Two rotors on each drone turn clockwise, seen from above, and each must lift 6.5 N in hover at no more than 11,000 rpm; with 1,500 aircraft a year that makes 3,000 propellers. One motor stands upright below its propeller and later tilts forward to pull at 17 m/s. The other hangs, with its propeller underneath, and still lifts. The shaft is 5 mm, and a nut 12 mm across clamps the hub against the motor's seat. In the plane of the blades, the nearest part of the airframe is 122 mm from the axis. Hirers will knock the blades about.

What decides the hub is that one motor stands and the other hangs. It is 7 mm high and the same on both faces, so it seats either way up while the blades keep lifting upward. Its 5.05 mm bore fits the shaft closely.

The blades reach 108 mm, which leaves 14 mm to the airframe. Their angle falls from 32° at a quarter of the radius to 13° at the tip, a pitch of about 153 mm over the outer half, so that they still pull in forward flight.

At 11,000 rpm a blade of some 3.9 g, centred 49 mm out, pulls with 0.0039 × 0.049 × 1,152² = 250 N. The root is about 3.5 mm thick for this, and the blade thins to 1.1 mm at the tip.

Glass-filled nylon takes this pull and bends before it shatters. The edges are 0.9 mm thick, which the mould fills and which chips less than a sharp edge.

CAD program (build123d, mm):

```python
"""CW propeller."""

import math
from functools import cache
from build123d import *

CUT = Mode.SUBTRACT
FOAM_DRAFT = 2
SHAFT_D = 5
PROP_HUB_D, PROP_HUB_H, PROP_BORE, BLADE_EDGE = 13, 7, SHAFT_D + 0.05, 0.9
BLADE = [(4, 8, 0, 3.6), (9, 8.5, 12, 3.5), (16, 12, 27, 3.2), (28, 19, 32, 2.9), (42, 21, 29, 2.6), (60, 18.5, 22, 2.2),
         (80, 14.5, 17, 1.8), (98, 10, 14, 1.4), (108, 5.5, 13, 1.1)]  # radius, chord, pitch angle, thickness: 8.5 x 6 inch


def across(x):
    """Sketch plane of y and z, facing +x."""
    return Plane.YZ.offset(x)


def level(z):
    """Sketch plane of x and y, facing +z."""
    return Plane.XY.offset(z)


def disc(plane, u, v, d):
    return plane * Pos(u, v) * Face(Wire.make_circle(d / 2))


def polar(radius, angle):
    return radius * math.cos(math.radians(angle)), radius * math.sin(math.radians(angle))


def even(rows, count):
    """Rows at even steps, on curves that pass through the given ones and never overshoot them."""
    steps = [math.hypot(b[0] - a[0], max(abs(v - u) for u, v in zip(a[1:], b[1:]))) for a, b in zip(rows, rows[1:])]
    rates = [[(v - u) / h for u, v in zip(a, b)] for a, b, h in zip(rows, rows[1:], steps)]
    slopes = [rates[0], *([2 * p * q / (p + q) if p * q > 0 else 0 for p, q in zip(a, b)] for a, b in zip(rates, rates[1:])), rates[-1]]
    out = []
    for i in range(count):
        s, k = i * sum(steps) / (count - 1), 0
        while k < len(steps) - 1 and s > steps[k]:
            s, k = s - steps[k], k + 1
        t, h = s / steps[k], steps[k]
        out.append([(1 + 2 * t) * (1 - t) ** 2 * a + t * (1 - t) ** 2 * h * p + t * t * (3 - 2 * t) * b + t * t * (t - 1) * h * q
                    for a, b, p, q in zip(rows[k], rows[k + 1], slopes[k], slopes[k + 1])])
    return out


def other_hand(part):
    with BuildPart() as mirrored:
        add(part)
        mirror(about=Plane.YZ, mode=Mode.REPLACE)
    return mirrored.part


def blade_section(radius, chord, angle, thickness):
    """A flat-faced section whose leading edge lies toward +y."""
    reach, rise = polar(chord / 2, angle)
    crown = (thickness - BLADE_EDGE) / math.cos(math.radians(angle))
    land = BLADE_EDGE / math.cos(math.radians(angle))
    at = lambda s, up: (reach * s, rise * s + up)
    back = [at(s, land / 2 + crown * share) for s, share in ((1, 0), (0.75, 0.68), (0.35, 1), (-0.3, 0.72), (-1, 0))]
    edges = [Edge.make_spline(back, parameters=[0, 0.25, 0.65, 1.3, 2]), *Wire.make_polygon([back[-1], at(-1, -land / 2), at(1, -land / 2), back[0]], close=False).edges()]
    return Face(across(radius) * Wire(edges))


BLADE_ROWS = even(BLADE, 22)


@cache
def make_ccw_propeller():
    with BuildPart() as blade:
        loft([blade_section(*row) for row in BLADE_ROWS])
    with BuildPart() as propeller:
        extrude(disc(level(0), 0, 0, PROP_HUB_D), PROP_HUB_H / 2, both=True, taper=FOAM_DRAFT)
        with PolarLocations(0, 2):
            add(blade.part)
        extrude(disc(level(0), 0, 0, PROP_BORE), PROP_HUB_H, both=True, mode=CUT)
    return propeller.part


@cache
def make_cw_propeller():
    return other_hand(make_ccw_propeller())


result = make_cw_propeller()
```
